Please draw the screw that keeps a needle's packing in a hot-melt gun. The packing lies in a 9 mm bore in an aluminium body. Taking the body's rear face as zero, the bore is threaded M10 x 1 down to 9.5 mm, and the packing occupies 8 to 15.5 mm. Your piece must hold it at exactly that 8 mm and not stand out of the face.

A 4 mm hardened needle passes through it and moves 3 mm back and forth; it is guided elsewhere. Melt at 20 bar pushes on the packing, which comes to about 100 N. The body runs at up to 230 °C. It's fitted from the rear, before the needle goes in, with an ordinary screwdriver. 40 a year.

The nut is 8 mm long, so when its end is flush with the body the packing has its proper room. The fitter needs no gauge, only a straightedge across the face. He must stop there, though: the thread runs on for 1.5 mm, and a nut driven deeper crushes the packing.

At flush the nut isn't drawn tight against anything. Left dry, it could creep out as the gun shakes and heats, and let melt past. So it goes in with thread locker rated for 230 °C, on its outer turns only, clear of the packing and the bore. The locker cures before the gun is first heated.

Its bore is 4.3 mm: 0.15 mm clear of the needle all round, yet small enough to back up the packing close to it. The inner end has a 0.6 mm chamfer to start the thread, which leaves a face 8.8 mm across to press on the packing. About seven turns of thread against 100 N need no further sum.

A head would stand out of the body, so the drive is a slot, 1.5 mm wide and deep, milled across the outer end. Brass suits the place: it doesn't seize in an aluminium thread as stainless might, and if the needle ever touches it, the nut wears first.

CAD program (build123d, mm):

```python
"""Packing nut."""

import math
from build123d import *

CUT = Mode.SUBTRACT
PACKING_NUT_L = 8
NEEDLE_D = 4


def block(x0, x1, y0, y1, z0, z1, mode=Mode.ADD):
    with Locations(((x0 + x1) / 2, (y0 + y1) / 2, (z0 + z1) / 2)):
        Box(abs(x1 - x0), abs(y1 - y0), abs(z1 - z0), mode=mode)


def shape(points):
    """A sketch through (u, v) or (u, v, corner radius)."""
    spots, bends = [Vector(*p[:2]) for p in points], []
    for k, (p, spot) in enumerate(zip(points, spots)):
        a, b, r = (spots[k - 1] - spot).normalized(), (spots[(k + 1) % len(spots)] - spot).normalized(), sum(p[2:])
        half = math.radians(a.get_angle(b)) / 2
        bends.append([spot + a * r / math.tan(half), spot + (a + b).normalized() * (r / math.sin(half) - r), spot + b * r / math.tan(half)] if r else [spot])
    edges = []
    for bend, following in zip(bends, bends[1:] + bends[:1]):
        edges += [Edge.make_three_point_arc(*bend)] if len(bend) > 1 else []
        edges += [Edge.make_line(bend[-1], following[0])] if (bend[-1] - following[0]).length > 1e-6 else []
    return Face(Wire(edges))


def turned(profile, axis=Axis.Z, mode=Mode.ADD):
    """Revolves (radius, station) about Z or Y."""
    revolve((Plane.XZ if axis == Axis.Z else Plane.XY) * shape(profile), axis, mode=mode)


NEEDLE_R = NEEDLE_D / 2
PACKING_NUT_OUT = [(4.4, PACKING_NUT_L), (5, PACKING_NUT_L - 0.6), (5, 0)]  # fitted with thread locker for 230 C on the outer turns, by the slot
PACKING_NUT_IN = [(NEEDLE_R + 0.15, PACKING_NUT_L), (NEEDLE_R + 0.15, 0)]
PACKING_SLOT = 1.5

with BuildPart() as nut:
    turned(PACKING_NUT_OUT + PACKING_NUT_IN[::-1])
    block(-6, 6, -PACKING_SLOT / 2, PACKING_SLOT / 2, 0, PACKING_SLOT, CUT)

result = nut.part
```
